- It hangs a stabilised camera head under a damped plate, and houses the pan motor.
- Datum: pan axis; the motor's mounting face is z 0, z up.
- Plate above: lower face at z 2, 9.53 mm thick, 34 mm bore. One M3 cross screw enters from the rear at z 6.8.
- Motor below: 35 mm diameter, 19 mm tall, four M2.5 on a 25 mm circle. Its lead leaves sideways near the base.
- Pan bearing: 37 mm outer ring, z −31.5 to −27.5. The motor's height varies, so allow 0.6 mm above it.
- Rotating neck between them: 34 mm diameter, its top 5 mm cut back to 25 mm but for one lug. Its 10 mm pilot fits a recess in the motor's rotor. The bridge under it turns with it, top face at z −32.
- An M3 screw on the port side, at z −21.5, stops the pan against the neck's lug.
- Rubber ring round the outside: 45 mm bore, which must not touch in normal flight. Notches to port and starboard let the stop screw's head and the motor's lead pass.
- Head leads pass up the middle through a snap bush: 9.5 mm hole, wall up to 3.2 mm.
- Load: 0.6 kg, 97 mm down, at 9 g sideways: 5 N m.
- 200 a year.

Motor and bearing must share one axis, or the pan binds. So the cup, its floor and the bearing seat are turned from 6061-T6 bar in one chucking. That squares the motor to the bearing, but doesn't centre it: its screws have 0.2 mm of play all round in their 2.9 mm holes. The neck's pilot centres it, so these screws are tightened last, with the bearing in its seat.

The cup is 42 mm outside, which leaves 1.5 mm to the rubber ring, and 35.8 mm inside, which clears motor and neck. The wall is 3.1 mm, and 2.5 mm at the 37.02 mm seat. At 5 N m it sees under 2 MPa, so stiffness and thread length set it, not strength. The seat ends at z −26.9, which gives the bearing its 0.6 mm. The bridge turns only 0.5 mm under the bearing, and with a motor 0.6 mm short it would rub on a mouth level with the bearing's lower face. So the mouth is turned back 0.3 mm, to z −31.2, which leaves 0.2 mm even then. That makes the seat 4.3 mm deep, and with a motor of full height the 4 mm bearing stands 0.3 mm out of it.

Above, a 33.94 mm spigot slides into the plate, and the cross screw's M3 thread holds it. The motor screws sit in deep counterbores, on 2 mm of metal. The centre is bored to 12 mm but keeps a 3 mm web at the top, where the snap bush grips. A 4 mm slot, open at the cup's mouth, lets the motor slide in with its lead attached.

The model, in CadQuery:

```python
"""Spigot. The pan motor's base lies on z = 0, in the cup."""

import math
import cadquery as cq

NECK_H = 13
PAN_BEARING = (30, 37, 4)
PAN_LAND = 0.5
PAN_FLOAT = 0.6
CUP_BACK = 0.3  # from the bearing's lower face up to the cup's mouth, so that a short motor doesn't bring the bridge against it
CUP_D = 42
CUP_BORE = 35.8
SPIGOT_D = 34
SPIGOT_FLANGE = 2
HEAD_PLATE_T = 9.53
GIMBAL_H = 19
GIMBAL_BASE_HOLES = 25


def ring(diameter, start=45):
    return [(diameter / 2 * math.cos(math.radians(a)), diameter / 2 * math.sin(math.radians(a))) for a in range(start, start + 360, 90)]


LEAD_IN = 0.5
REBATE_H = 5
PAN_SCREW_D = 3
PAN_SCREW_L = 6
PAN_SCREW_Z = NECK_H - REBATE_H / 2  # over the neck's underside
SPIGOT_H, SPIGOT_PLAY, SPIGOT_BORE, SPIGOT_THREAD = SPIGOT_FLANGE + HEAD_PLATE_T, 0.06, 12, 8
SPIGOT_WEB, SPIGOT_BUSH = 3, (9.5, 6.4, 11.9)  # it holds the leads' snap bush: hole, bore and head
CUP_L, CUP_SEAT = GIMBAL_H + NECK_H - PAN_LAND - CUP_BACK, PAN_BEARING[1] + 0.02  # H7
CUP_SEAT_L = PAN_BEARING[2] + PAN_FLOAT - CUP_BACK
CUP_STOP = (CUP_D / 2, 0, PAN_SCREW_Z - NECK_H - GIMBAL_H)
CUP_LEAD, CUP_SLOT = cq.Plane((-CUP_D / 2, 0, -3.5), (0, 0, -1), (-1, 0, 0)), 4  # the pan motor's own lead slides up to here, in a slot from the cup's mouth
SPIGOT_SCREW = SPIGOT_FLANGE + HEAD_PLATE_T / 2  # height of the cross screw that holds the head in its plate

SPIGOT_R = (SPIGOT_D - SPIGOT_PLAY) / 2

spigot = (
    cq.Workplane("XZ")
    .polyline([
        (CUP_SEAT / 2 + LEAD_IN, -CUP_L),
        (CUP_D / 2, -CUP_L),
        (CUP_D / 2, SPIGOT_FLANGE),
        (SPIGOT_R, SPIGOT_FLANGE),
        (SPIGOT_R, SPIGOT_H - LEAD_IN),
        (SPIGOT_R - LEAD_IN, SPIGOT_H),
        (SPIGOT_BUSH[0] / 2, SPIGOT_H),
        (SPIGOT_BUSH[0] / 2, SPIGOT_H - SPIGOT_WEB),
        (SPIGOT_BORE / 2, SPIGOT_H - SPIGOT_WEB),
        (SPIGOT_BORE / 2, 0),
        (CUP_BORE / 2, 0),
        (CUP_BORE / 2, CUP_SEAT_L - CUP_L),
        (CUP_SEAT / 2, CUP_SEAT_L - CUP_L),
        (CUP_SEAT / 2, LEAD_IN - CUP_L),
    ])
    .close()
    .revolve(360, (0, 0), (0, 1))
    .faces(">Z")
    .workplane(origin=(0, 0, SPIGOT_H))
    .pushPoints(ring(GIMBAL_BASE_HOLES))
    .cboreHole(2.9, 5, HEAD_PLATE_T, SPIGOT_H)
)

cross_screw = cq.Workplane("XZ", origin=(0, SPIGOT_D / 2, SPIGOT_SCREW))
spigot = spigot.cut(cross_screw.circle(1.5).extrude(SPIGOT_THREAD))  # M3
spigot = spigot.cut(cross_screw.circle(1.25).extrude(SPIGOT_D / 2))
spigot = spigot.cut(cq.Workplane("YZ", origin=CUP_STOP).circle(PAN_SCREW_D / 2).extrude(-PAN_SCREW_L))  # M3
spigot = spigot.cut(cq.Workplane(CUP_LEAD).center(CUP_L / 2, 0).slot2D(CUP_L + CUP_SLOT, CUP_SLOT).extrude(-6))

result = spigot
```
